On top of a robot's spool post, this part holds the end of the wire's guide tube and the clamp of the feeder's supply sleeve. The post's flat flange has two M6 nuts: with the first as origin, the second lies at (0, 155) mm, and the flange spans x −34 to 18 and y −18 to 173 mm; the guide needs a 20.5 mm hole at (40, 15) and has a 39 mm collar, and the clamp's M6 stud stands at (40, 184), with the sleeve 30 mm above. Allow a 100 N pull on the sleeve from any side, among weld spatter; one goes on each of 400 robots a year.

Everything stands on one level, so a flat plate bolted over the flange is the simplest carrier. It is laser cut from 3 mm S235, 133 × 242 mm, and bent once.

The clamp's hole lies 22 mm beyond the flange. An upward pull of 100 N, 49 mm from the nearer screw, bends the plate with 4.9 N m; if only 60 mm of its width works, that is 4,900 / (60 × 3² / 6) = 54 MPa. A sideways pull at 30 mm height gives 3 N m. A lip 24 mm high along the inner edge stiffens the long side and has two 20 × 6 mm slots. The clamp screws into a self-clinching M6 nut, because 3 mm of sheet is too thin for a thread. The two outer corners are rounded to 15 mm.

The part in FreeCAD (millimetres):

```python
"""Spool shelf. The brief's origin, the first nut, lies here at x = 206, y = -50, and the top of the post's flange at z = 756."""

import math

import FreeCAD as App
import Part
from FreeCAD import Vector

CLEAR = {3: 3.4, 4: 4.5, 5: 5.5, 6: 6.6, 8: 9, 10: 11, 16: 18}
CLINCH = {4: (5.4, 7.9, 2), 5: (6.4, 8.7, 2), 6: (8.7, 11, 4)}  # hole, diameter and height of self-clinching nuts
PLATE_Z = (216, 258)
POST_X = 172
TRAY_T = 3
POST_Z = (PLATE_Z[0], 756)
SHELF_SCREWS = [(POST_X + 34, y) for y in (-50, 105)]
SHELF_Y, SHELF_Z, SHELF_W, GUIDE_AT = (-92, 150), POST_Z[1] + TRAY_T, 125, (POST_X + 74, -35)
SHELF_LIP, LIP_SLOTS = 24, (-10, 65)  # height of the shelf's lip, and y of its two slots


def slab(corner, thickness, width, height, radius):
    """A plate standing across x, with its four corners rounded."""
    box = Part.makeBox(thickness, width, height, corner)
    return box.makeFillet(radius, [e for e in box.Edges if e.BoundBox.XLength > thickness / 2])


def folded(x0, x1, z0, z1, t, start, end):
    """Sheet bent at the outside corner (x0, z0), with an inner radius of one thickness, from start to end along y."""
    r = 2 * t
    cx, cz = x0 + r, z0 + r
    s = math.sqrt(0.5)

    def at(x, z):
        return Vector(x, start, z)

    profile = Part.Wire([
        Part.LineSegment(at(x0, z1), at(x0, cz)).toShape(),
        Part.Arc(at(x0, cz), at(cx - r * s, cz - r * s), at(cx, z0)).toShape(),
        Part.LineSegment(at(cx, z0), at(x1, z0)).toShape(),
        Part.LineSegment(at(x1, z0), at(x1, z0 + t)).toShape(),
        Part.LineSegment(at(x1, z0 + t), at(cx, z0 + t)).toShape(),
        Part.Arc(at(cx, z0 + t), at(cx - t * s, cz - t * s), at(x0 + t, cz)).toShape(),
        Part.LineSegment(at(x0 + t, cz), at(x0 + t, z1)).toShape(),
        Part.LineSegment(at(x0 + t, z1), at(x0, z1)).toShape(),
    ])
    return Part.Face(profile).extrude(Vector(0, end - start, 0))


def drilled(places, d):
    """Drills through the shelf at each (x, y)."""
    return [Part.makeCylinder(d / 2, TRAY_T + 2, Vector(x, y, SHELF_Z - TRAY_T - 1)) for x, y in places]


def clinch_holes(places, m):
    """Holes for self-clinching nuts."""
    return drilled(places, CLINCH[m][0])


GUIDE_HOLE = 20.5
SHELF_NUTS = [(GUIDE_AT[0], SHELF_Y[1] - 16)]

(y0, y1), z = SHELF_Y, POST_Z[1]
shelf = folded(POST_X - 8, POST_X + SHELF_W, z, z + SHELF_LIP, TRAY_T, y0, y1)
corners = [
    e for e in shelf.Edges
    if e.BoundBox.ZLength > TRAY_T / 2 and abs(e.CenterOfMass.x - (POST_X + SHELF_W)) < 0.01
]
shelf = shelf.makeFillet(15, corners)

tools = drilled(SHELF_SCREWS, CLEAR[6])
tools += drilled([GUIDE_AT], GUIDE_HOLE)
tools += clinch_holes(SHELF_NUTS, 6)
tools += [slab(Vector(POST_X - 8, y - 10, z + SHELF_LIP - 8 - 3), TRAY_T, 20, 6, 2.9) for y in LIP_SLOTS]

result = shelf.cut(tools)
Part.show(result)
```
